The drive gearbox of a tow tractor has a large side opening, through which its crown wheel goes in. Close it oil-tight, so that it can be reopened for service. The datum is the case's machined face and the wheel's axis, which is horizontal.

- Bore: 170 mm, 12 deep, with a 30° lead-in 2.2 deep
- Round flange face: 212 mm outside, with six M8 threads evenly spaced on a 192 mm circle, the lowest two 30° either side of straight down
- Inside: the crown wheel's back is 12 mm below the face, but the screw head at its centre stands 1.7 mm proud of it
- Seal: O-ring 165 x 3

The cover carries no gear load. It sits low beside the drive wheel, in dust and floor water, with gear oil behind it. The oil must drain through it, by an M10 x 1 magnetic plug. 200 a year.

Everything that seals is round, so I turn the cover from a slice of S355 bar in one piece and zinc plate it. A casting would need the same turning, plus a pattern.

The spigot is 169.92 mm across and 10 long, which centres the cover and stays 2 mm off the crown wheel. Its groove is 4 mm wide with a floor of 165.2 mm. That leaves 2.4 mm for the 3 mm ring, a squeeze of 20%. The seal is radial, so it doesn't depend on how evenly the screws are tightened.

The flange is 12 mm thick and matches the case's 212 mm. Inside, a 144 mm recess goes 3 mm into it and clears the proud screw head by 1.3 mm. The 9 mm left there hold the thread of the drain plug, 65 mm below the axis. That is not the chamber's lowest point, so a little oil stays behind. Six 9 mm holes take the M8 screws.

The model, in FreeCAD:

```python
"""Case cover. z = 0 is the case's machined face; z runs outward along the wheel's axis, and x points down."""

import math
import FreeCAD as App
import Part
from FreeCAD import Vector

PAN_RIM = 106
CASE_BORE = 170
CASE_PCD = 192
PORT = (10, 1)
DRAIN_R = 65
UP = Vector(0, 0, 1)


def polar(r, angle, x=0, y=0):
    return x + r * math.cos(math.radians(angle)), y + r * math.sin(math.radians(angle))


def circle_of(pcd, count, first=0, x=0):
    return [polar(pcd / 2, first + 360 * k / count, x) for k in range(count)]


def rods(d, points, way, length):
    return [Part.makeCylinder(d / 2, length, Vector(*p), way) for p in points]


def turned(*corners):
    """Revolves (radius, z) about z."""
    points = [Vector(x, 0, z) for x, z in corners]
    face = Part.Face(Part.makePolygon(points + points[:1]))
    return Part.makeSolid(face.revolve(Vector(0, 0, 0), UP, 360))


def level(points, z):
    return [(x, y, z) for x, y in points]


CASE_COVER_SCREWS = circle_of(CASE_PCD, 6, 30)
O_GROOVE = (-7, -3)
CASE_COVER_T = 12

r = CASE_BORE / 2 - 0.04
cover = turned(
    (0, 3), (72, 3),
    (72, -10 + 0.5), (72 + 0.5, -10),
    (r - 1, -10), (r, -10 + 1),
    (r, O_GROOVE[0]), (r - 2.36, O_GROOVE[0]), (r - 2.36, O_GROOVE[1]), (r, O_GROOVE[1]),
    (r, 0),
    (PAN_RIM - 0.5, 0), (PAN_RIM, 0.5),
    (PAN_RIM, CASE_COVER_T - 2), (PAN_RIM - 2, CASE_COVER_T),
    (0, CASE_COVER_T),
)
cover = cover.cut(rods(9, level(CASE_COVER_SCREWS, 0), UP, CASE_COVER_T))
cover = cover.cut(rods(PORT[0], [(DRAIN_R, 0, 0)], UP, CASE_COVER_T))

result = cover
Part.show(result)
```
